Needed: 160 hubs a year, each the pivot of a folding support leg on a demolition robot. The leg swings through 100° on a 60 mm pin, slowly and under load, in mud and concrete dust.

Datum: the pin's axis and the middle of the leg beam.

- The hub is carried by two beam plates, each 20 mm thick, with inner faces at ±35 mm. Each plate ends 74 mm from the pin's axis.
- The leg's bosses begin at ±66 mm.
- Two bronze bushes go in from the ends: 70 mm outside, 42 mm long, with flanges 86 mm across and 4 mm thick. The leg needs 0.5 mm of end play on each side.
- The pin's load reaches 260 kN with the leg cylinder at relief pressure.
- Grease, through an M10 × 1 nipple, must reach both bushes from one point between the plates.

Length follows from the leg: 132 mm between its bosses, less two flanges and two end plays, leaves 123 mm. The hub is turned from S355, which welds readily to the beam plates. The welds lie right over the bush seats and draw them in, which would pinch the bushes on the pin. So the seats are first turned to 68 mm only, and both are bored to their 70 mm in one set-up after welding.

The outside is 100 mm. That backs the 86 mm flanges fully, gives each bush a 15 mm wall, and leaves the beam plates about 24 mm of rim. The bush seats are 70 mm across and 44 mm deep, 2 mm more than the bush, so the flange always seats first. Each bush lies from 19.5 to 61.5 mm off the middle, right under its beam plate, so the load passes straight into the plate. The pressure is 260 kN / (2 × 42 × 60 mm²) = 52 MPa.

Between the seats the bore is 64 mm, 2 mm clear of the pin all round. This is the grease chamber: one radial hole fills it, and it feeds both bushes. Chamfers of 1 mm lead the bushes in.

The part in build123d (millimetres):

```python
"""Hip hub. A tube with a bush seat at each end and a grease chamber between them."""

import cmath
import math
from build123d import *

END_PLAY = 0.5
BUSH_WALL = 5
BUSH_FLANGE = 4
BUSHES = {"Bush 50": (50, 46), "Bush 60": (60, 42), "Short bush 60": (60, 26), "Bush 70": (70, 60)}  # pin and length
BOSS_D = {50: 85, 60: 110, 70: 130}
HIP_HUB_D = 100
NIPPLE = 10  # M10 x 1, DIN 71412
LEG_BOSS_FROM = 66
TOWER_TUBE_D = 140
ROOT_HALF = 141
ARM_2_HALF = 115
TOOL_EAR = 95


class Round(tuple):
    """A corner of an outline that wraps round a centre: Round(x, y, radius)."""

    def __new__(cls, x, y, radius):
        return super().__new__(cls, (x, y, radius))


def pair(point):
    return (point.real, point.imag)


def tangents(corners):
    """The straight runs between the corners of an anticlockwise outline."""
    circles = [(complex(c[0], c[1]), c[2] if isinstance(c, Round) else 0) for c in corners]
    runs = []
    for (a, ra), (b, rb) in zip(circles, circles[1:] + circles[:1]):
        out = -1j * (b - a) / abs(b - a) * cmath.exp(1j * math.asin((ra - rb) / abs(b - a)))
        runs.append([a + ra * out, b + rb * out])
    return runs


def outline(*corners):
    """A sketch from its corners: (x, y) is sharp, (x, y, r) has a fillet, Round(x, y, r) wraps round a pin."""
    runs, arcs = tangents(corners), []
    ways = [(b - a) / abs(b - a) for a, b in runs]
    for k, corner in enumerate(corners):
        if len(corner) == 3:
            turn, radius = cmath.phase(ways[k] / ways[k - 1]), corner[2]
            if isinstance(corner, Round):
                turn %= math.tau
            else:
                runs[k - 1][1] -= ways[k - 1] * radius * math.tan(abs(turn) / 2)
                runs[k][0] += ways[k] * radius * math.tan(abs(turn) / 2)
            spoke = -1j * ways[k - 1] * math.copysign(radius, turn)
            arcs.append((runs[k - 1][1], runs[k - 1][1] - spoke + spoke * cmath.exp(0.5j * turn), runs[k][0]))
    with BuildSketch() as sketch:
        with BuildLine():
            for a, b in runs:
                if abs(b - a) > 1e-6:
                    Line(pair(a), pair(b))
            for arc in arcs:
                ThreePointArc(*map(pair, arc))
        make_face()
    return sketch.sketch


def turned(*profile):
    """A round piece about Z from its half section: (radius, z), or (radius, z, fillet)."""
    with BuildPart() as part:
        with BuildSketch(Plane.XZ):
            add(outline(*profile))
        revolve(axis=Axis.Z)
    return part.part


def drill(holes):
    """Features of the piece being built: holes as (mouth, direction, d, depth)."""
    add([Solid.make_cylinder(d / 2, depth, Plane(at, z_dir=way)) for at, way, d, depth in holes], mode=Mode.SUBTRACT)


def drilled(shape, holes, pointed=()):
    """pointed: the diameters whose holes end in the drill's cone."""
    with BuildPart() as part:
        add(shape)
        drill(holes)
        for at, way, d, depth in (hole for hole in holes if hole[2] in pointed):
            add(Solid.make_cone(d / 2, 0, 0.3 * d, Plane(at, z_dir=way).offset(depth)), mode=Mode.SUBTRACT)
    return part.part


BACK_X = (-1, 0, 0)
JIB_HALF, TOOL_HALF, HIP_HALF = (ear - BUSH_FLANGE - END_PLAY for ear in (ARM_2_HALF, TOOL_EAR, LEG_BOSS_FROM))
HUBS = {"Tower hub": (70, TOWER_TUBE_D, ROOT_HALF), "Elbow hub": (70, BOSS_D[70], ROOT_HALF), "Jib hub": (70, BOSS_D[70], JIB_HALF),
        "Hip hub": (60, HIP_HUB_D, HIP_HALF), "Linkage hub": (50, BOSS_D[50], TOOL_HALF)}  # pin, outside, half length
name = "Hip hub"

d, outside, half = HUBS[name]
seat, depth = d / 2 + BUSH_WALL, BUSHES[f"Bush {d}"][1] + 2
end = [(d / 2 + 2, half - depth), (seat, half - depth), (seat, half - 1), (seat + 1, half), (outside / 2 - 1, half), (outside / 2, half - 1)]

result = drilled(turned(*[(r, -z) for r, z in end], *end[::-1]), [((outside / 2, 0, 0), BACK_X, NIPPLE, outside / 2)])
```
